- The tread of a walking robot's foot, on a flat indoor floor.
- Datum: floor level, the robot's middle plane (x) and the ankle axis (y, rearward).
- It closes a shallow pan with three upright walls, each 10 mm thick, whose lower edges also stand on the floor. Their inner faces are at x = 32, y = -140 and y = 190. The outer side, at x = 260, is open.
- Above it a frame rolls 15° with the leg. At full roll its lowest corner is 10.8 mm above the floor.
- Load: 1,770 N on one foot, at worst on a single bump in the middle.
- Foot weight counts, since the leg lifts it at every step.
- 2 a year.

The frame above decides the thickness. It comes down to 10.8 mm, so an 8 mm plate leaves 2.8 mm. On a bump in the middle, with the end walls as supports, the plate sees 1,770 × 330 / 4 = 146 Nm. Over 228 × 8 mm that is about 60 MPa, little for 7075-T6. It also bows up by 1,770 × 330³ / (48 × 71,700 × 9,728) = 1.9 mm, so at full roll only 0.9 mm of the 2.8 mm is left under the frame. In steel the same plate would weigh 4.7 kg instead of 1.7 kg.

It is a plain rectangle, 228 × 330 mm, laser-cut. It lies between the walls and flush with their lower edges, so nothing may project below. The screws therefore come in sideways through the walls: three M4 threads in each of the front, rear and inner edges. In an 8 mm edge M4 leaves 2 mm above and below the thread. On the bump the six screws in the end walls take about 300 N each. The open edge has none.

CAD program (FreeCAD, mm):

```python
"""Sole. z = 0 is the middle of its thickness, 4 mm above the floor."""

import FreeCAD as App
import Part
from FreeCAD import Vector

X = Vector(1, 0, 0)
Y = Vector(0, 1, 0)
PITCH = {3: 0.5, 4: 0.7, 5: 0.8, 6: 1, 8: 1.25, 10: 1, 12: 1.75, 14: 1, 25: 1}  # M10, M14 and M25 are fine threads
TAP_DEPTH = {3: 9, 4: 12, 5: 13, 6: 15, 8: 20, 10: 10, 12: 22}
PLATE = 10
LEG_OUT = 260
FOOT_IN = 22
FOOT_FRONT = -150
FOOT_REAR = 200
SOLE_T = 8
SOLE_SCREW_X = (70, 130, 210)
SOLE_SCREW_Y = (-100, 25, 150)


def panel(x0, x1, y0, y1, thickness):
    """A rectangular plate between these edges, centred on z = 0."""
    return Part.makeBox(x1 - x0, y1 - y0, thickness, Vector(x0, y0, -thickness / 2))


def grid(xs, ys):
    return [Vector(x, y, 0) for x in xs for y in ys]


def tapped(size, points, way):
    """Blind tapped holes; the drill runs three pitches past the thread."""
    depth, core = TAP_DEPTH[size], round(size - PITCH[size] + 0.01, 1)
    floor = depth + 3 * PITCH[size]
    tools = []
    for point in points:
        tools.append(Part.makeCylinder(size / 2, depth, point, way))
        tools.append(Part.makeCylinder(core / 2, floor, point, way))
        tools.append(Part.makeCone(core / 2, 0, 0.3 * core, point + way * floor, way))
    return tools


part = panel(FOOT_IN + PLATE, LEG_OUT, FOOT_FRONT + PLATE, FOOT_REAR - PLATE, SOLE_T)
holes = tapped(4, grid(SOLE_SCREW_X, [FOOT_FRONT + PLATE]), Y)
holes += tapped(4, grid(SOLE_SCREW_X, [FOOT_REAR - PLATE]), Y * -1)
holes += tapped(4, grid([FOOT_IN + PLATE], SOLE_SCREW_Y), X)

result = part.cut(holes).removeSplitter()
Part.show(result)
```
